- Links the handle of a breaker's pole to the pawl that closes the contact. It pushes the contact shut, and pulls the pawl back when the handle returns.
- Heights are from the pole's middle plane.
- Handle end: a blind hole, 1.3 mm in diameter and 3.1 deep, with its mouth at 3.25. It swings through 80° on a radius of 5.1.
- Pawl end: a blind hole, 1.3 mm in diameter and 2.2 deep, with its mouth at 4.6. Live metal lies beneath it.
- The holes are parallel, 9.67 mm apart, and both open towards the case's cover, whose inner face is at 7.7.
- The link must turn freely in both holes and go in last, from the cover's side.
- Load: 17 N of push, held for years while the breaker is ON.
- Dry, 40 °C outside the case. 132,000 a year.

Both holes open towards the cover, so the link is a staple: two legs and a bridge, dropped in from one side. The bridge passes 0.3 mm under the cover. The legs sit 3 and 2.1 mm deep, so the closed case keeps them in with no clip or rivet.

The wire is 1.2 mm thick, to turn in the 1.3 mm holes. The bridge lies 5 mm above the middle of the leg in the handle, so the push also bends the wire: 17 x 5 = 85 N mm, over a modulus of 0.17 mm³, is 500 MPa. Soft wire would give way. Spring-hard 301 holds that, and it doesn't rust.

The bends have an inside radius of 1.8 mm, 1.5 times the wire. The short leg then keeps 1.9 mm of straight wire for the pawl's hole. With a 2.4 mm inside radius the bend would start 0.8 mm down the hole and jam.

Bending from the coil suits 132,000 a year and wastes almost nothing.

The part in OpenSCAD (millimetres):

```openscad
// Branch rod.

$fn = 96;

ROD_D = 1.2;
ROD_R = 2.4;
ROD_DEPTH = 3;
ROD_END = 2.5;
POST = [11, 42];
OPEN_ANGLE = 15;
PIN = [3, 11.5];
eps = 0.01;

function polar(radius, angle, centre = [0, 0]) = centre + radius * [cos(angle), sin(angle)];
function heading(start, end) = atan2(end[1] - start[1], end[0] - start[0]);
function turned(point, angle, centre = [0, 0]) = polar(norm(point), heading([0, 0], point) + angle, centre);

hub = [-2, 58.5];
hub_w = 6.5;
crank = -96;
crank_r = 5.1;
rod_z = 6.8;
eye = [-0.8, 10.5];
lift = 15;

crank_pin = polar(crank_r, crank, hub);
pin = turned(PIN, OPEN_ANGLE, POST);
rod_eye = polar(norm(eye - PIN), heading(PIN, eye) + OPEN_ANGLE - lift, pin);
rod_l = norm(rod_eye - crank_pin);

start = hub_w / 2 - ROD_DEPTH;

// An upright end of the rod, from the height z up to its bend.
module leg(x, z) {
    translate([x, 0, z])
        cylinder(h = rod_z - ROD_R - z + eps, d = ROD_D);
}

// A quarter turn from +x up to +z, about the origin.
module bend() {
    rotate([90, 0, 0])
        rotate_extrude(angle = 90)
            translate([ROD_R, 0])
                circle(d = ROD_D);
}

module link() {
    union() {
        leg(0, start);
        translate([ROD_R, 0, rod_z - ROD_R])
            mirror([1, 0, 0])
                bend();
        translate([ROD_R - eps, 0, rod_z])
            rotate([0, 90, 0])
                cylinder(h = rod_l - 2 * ROD_R + 2 * eps, d = ROD_D);
        translate([rod_l - ROD_R, 0, rod_z - ROD_R])
            bend();
        leg(rod_l, ROD_END);
    }
}

link();
```
